Inside the upper arm of a desktop haptic device, this rod links two 15 mm cranks, so that a motor at the shoulder turns the elbow. The crank pins are parallel and 140 mm apart, and swing 50° to either side of square to the arm. Each carries two ball bearings, 9 mm outside and 2.5 mm wide, already pressed on; the rod goes over them. Heights are from the lower pair's underside: lower pair 0 to 5 mm with its crank below, upper pair 2 to 7 mm with its crank above. Between the ends the rod passes through a gap from 1.5 to 5.5 mm. At the elbow it must clear a fixed boss of 9.3 mm radius round the crank's axis and a wall 21 mm from that axis. It pushes and pulls with up to 255 N. Sixty are needed a year.

Push decides the material. A bar 4.4 × 3 mm over 140 mm buckles at about 960 N in steel, but at only some 340 N in aluminium, too near 255 N. So the rod is milled from 303 stainless.

At the ends of the swing the pin stands only 15·cos 50° = 9.6 mm to the side of the elbow's axis, so a bar on the line of the pins would hit the boss. I set it to the outer side, 1 to 5.4 mm off that line, which leaves 1.3 mm. The offset costs bending: about 140 MPa in all, or some 170 MPa with the bow under push, still below yield.

The eyes are 10.8 mm across, which leaves 0.6 mm to the outer wall, and 5 mm thick for two bearings. Each stands out toward its crank and has its lead-in there. They are reamed to 9.02 mm in one set-up, for retaining compound.

The model, in OpenSCAD:

```openscad
// Transfer rod. z = 0 is the underside of its bar, 2 mm above the lower bearing pair's underside.

$fn = 96;

UPPER_ARM = 140;
LEAD = 0.3;
CLOSE = 0.02;
B618_4 = [4, 9, 2.5, 5.2];
ROD_EYE = 10.8;
ROD_W = 4.4;
ROD_T = 3;
EYE_T = 2 * B618_4[2];
FILLET = 3.2;
eps = 0.01;

eye = ROD_EYE / 2;
inner = eye - ROD_W;  // the bar's inner side

// The fillet between the eye at the origin and the bar's inner side.
module web() {
    x = inner - FILLET;
    y = sqrt(pow(eye + FILLET, 2) - x * x);
    difference() {
        polygon([[0, 0], [inner + 1, 0], [inner + 1, y], [x, y]]);
        translate([x, y]) circle(FILLET);
    }
}

module plan() {
    translate([inner, 0]) square([ROD_W, UPPER_ARM]);
    web();
    translate([0, UPPER_ARM]) mirror([0, 1]) web();
}

// A through bore up from z = 0, with its lead-in at the bottom.
module bore(d, depth, lead) {
    translate([0, 0, -eps]) {
        cylinder(h = depth + 2 * eps, d = d);
        cylinder(h = lead + eps, d1 = d + 2 * (lead + eps), d2 = d);
    }
}

difference() {
    union() {
        linear_extrude(ROD_T) plan();
        for (at = [[0, 0, ROD_T - EYE_T], [0, UPPER_ARM, 0]])
            translate(at) cylinder(h = EYE_T, r = eye);
    }
    // each eye has its lead-in toward its crank
    translate([0, 0, ROD_T - EYE_T])
        bore(B618_4[1] + CLOSE, EYE_T, LEAD);
    translate([0, UPPER_ARM, EYE_T]) rotate([180, 0, 0])
        bore(B618_4[1] + CLOSE, EYE_T, LEAD);
}
```
